Please design the sounding blade for a toy robot: a gear plucks it, and that is all the sound the toy makes.

Take the fixing screw as datum.
- Screw: 2.2 mm, head 4.2 mm, on the gear's side. The blade lies on a 4.2 mm boss whose face is 1.0 mm above the gear's face.
- Two posts stand 3.9 mm either side of the screw, to stop the blade turning. They taper from 1.8 mm at the root to 1.66 mm at the blade.
- Gear axis: 27 mm away. Eight saw teeth, 1.4 mm high and 3.2 mm long, stand between radii 7.3 and 9.7 and end in a sheer drop.
- A pip of the same height reaches out to radius 5.4.

The gear turns at 40 rpm for hours, lightly greased. The sound should be a bright click, near 1 kHz. Yearly need: 100,000.

Five plucks a second for hours is a fatigue duty, so the blade is hard spring strip, and a flat blank needs only one stroke of a die.

At 0.3 mm thick it lies 0.7 mm off the gear, and a 1.4 mm tooth lifts it by 0.7. The bent blade slopes up toward its tip, so it rests on the teeth's outer edge, 15.2 mm from the boss. The root sees about 1.5 × 190,000 × 0.3 × 0.7/15.2² = 260 MPa, low for this steel. An even strip of that thickness and 17.4 mm free length would ring near 0.8 kHz; narrowing the end more than halves the mass that swings and raises it to about 1.2 kHz, a little above the 1 kHz asked.

The blade ends 19.5 mm from the screw, at radius 7.5. It covers most of the teeth and misses the pip. Its tip is 1.4 mm wide, so it can fall between two teeth, where at least 2.5 mm is free. The root is 8.4 mm wide, with a notch 1.8 mm wide and 1.2 mm deep in the middle of each side for the post.

A plain root, 6 mm wide between posts that stand 6.14 mm apart, wouldn't hold the blade straight: beside its flat sides, 0.07 mm of play lets it turn about 11° either way, and the tip then reaches only radius 8.7. With the same play, the notches leave about 1°, and the die still needs one stroke.

The model, in FreeCAD:

```python
"""Reed. Stands 0.7 mm clear of the gear, is lifted as far again, and rings at about 1.2 kHz five times a second."""

import FreeCAD as App
import Part
from FreeCAD import Vector

LEAF_L = 17.5
LEAF_W = 4
REED_T = 0.3
REED_TIP = 1.4


REED_OUTLINE = [(-3, 4.2), (-0.9, 4.2), (-0.9, 3), (0.9, 3), (0.9, 4.2), (3, 4.2), (4.5, LEAF_W / 2), (LEAF_L - 5, LEAF_W / 2), (LEAF_L - 2, REED_TIP / 2), (LEAF_L + 2, REED_TIP / 2)]  # notches at the posts keep it straight; its tip drops between the saw teeth


def leaf_outline(side):
    """A blade along +x from its screw eye."""
    return [*((x, -y) for x, y in side), *side[::-1]]


side = REED_OUTLINE
thickness = REED_T

points = [Vector(x, y, 0) for x, y in leaf_outline(side)]
leaf = Part.Face(Part.makePolygon([*points, points[0]])).extrude(Vector(0, 0, thickness))
corners = [e for e in leaf.Edges if e.BoundBox.ZLength > thickness / 2]
leaf = leaf.makeFillet(0.4, corners)
leaf = leaf.cut(Part.makeCylinder(1.2, thickness + 2, Vector(0, 0, -1)))

result = leaf
Part.show(result)
```
